A steel rod keeps wafers in their cassette while a rotor spins them. Wafers must not touch steel, so the rod needs a smooth cover.

- Rod: 8 mm, its axis 54 mm above the rotor's. Its free end is 139 mm in front of the rotor's disc, to which its other end is welded. A groove 3 mm wide and 7.2 mm across lies 22 mm from the disc.
- Wafers: their tops pass 47 mm above the rotor's axis as the cassette slides in from the front. They need 1.5 mm of clearance, and then stand between 17 and 132 mm from the disc.
- Saddle: at speed the covered rod leans in a seat of 11 mm, 134 to 137 mm from the disc.
- Fitting: over the free end, once the rotor is welded and polished.
- Conditions: 3,000 rpm; deionized water, hydrogen peroxide and hot nitrogen; bowl at 82 °C.
- Yearly number: 200.

FEP is soft against a wafer's edge, withstands peroxide and heat, and is sold as tubing, so that little has to be cut. At 11 mm outside, the sleeve's underside lies 54 - 5.5 = 48.5 mm above the rotor's axis, which gives the 1.5 mm over the wafers.

It is 134 mm long, from the rod's free end to 5 mm from the disc, and so covers every wafer. The front 2 mm taper to 8.6 mm, so that a wafer standing slightly high slides under and does not strike an edge.

The bore is 7.9 mm, 0.1 mm less than the rod, and grips it. FEP creeps when warm, so grip alone would not last. A hot tool therefore necks the sleeve into the rod's groove, 22 mm from the disc, where the outside shrinks to 10.5 mm.

The taper is only 2 mm long, so that the full diameter reaches 137 mm from the disc and all 3 mm of the saddle bear. Rod and sleeve weigh 69 g, and at 3,000 rpm pull outward with 0.069 x 314² x 0.054 = 367 N. The saddle takes about 0.4 of this, 147 N, which is 4.5 MPa on 11 x 3 mm. FEP yields at about 12 MPa when cold, and at roughly half of that at 82 °C. A taper of 4 mm would leave only 1 mm of full diameter in the saddle, at 13 MPa, which is too much. Wear and creep there are to be tested.

CAD program (CadQuery, mm):

```python
"""Rod sleeve. Pushed over the rod's free end once the rotor is welded and polished, and staked hot into its groove. z = 0 is the rod's free end; the disc's face is at z = -139."""

import cadquery as cq

ROD_D = 8
RETAINER_L = 139
SLEEVE_D = 11
SLEEVE_L = 134
SLEEVE_BORE, SLEEVE_NOSE = ROD_D - 0.1, (8.6, 2)  # its nose leads the wafers in, and ends where the saddle begins: diameter, length
RETAINER_NECK_D, SLEEVE_NECK_D, SLEEVE_NECK, SLEEVE_NECK_AT = 7.2, 10.5, 3, 22  # from the disc, where the rod is hardly bent


def tube(d, bore, length, z):
    """Round the z axis, centred on this height."""
    return (
        cq.Workplane("XY", origin=(0, 0, z))
        .circle(d / 2)
        .circle(bore / 2)
        .extrude(length / 2, both=True)
    )


def sleeve_blank():
    """Tubing with a tapered nose."""
    (nose_d, nose_l), bore, outer = SLEEVE_NOSE, SLEEVE_BORE / 2, SLEEVE_D / 2
    return (
        cq.Workplane("XZ")
        .polyline([(bore, 0), (nose_d / 2, 0), (outer, -nose_l), (outer, -SLEEVE_L), (bore, -SLEEVE_L)])
        .close()
        .revolve(360, (0, 0, 0), (0, 1, 0))
    )


neck = SLEEVE_NECK_AT - RETAINER_L
sleeve = (
    sleeve_blank()
    .union(tube(SLEEVE_NECK_D, RETAINER_NECK_D, SLEEVE_NECK, neck))
    .cut(tube(2 * SLEEVE_D, SLEEVE_NECK_D, SLEEVE_NECK, neck))
)

result = sleeve
```
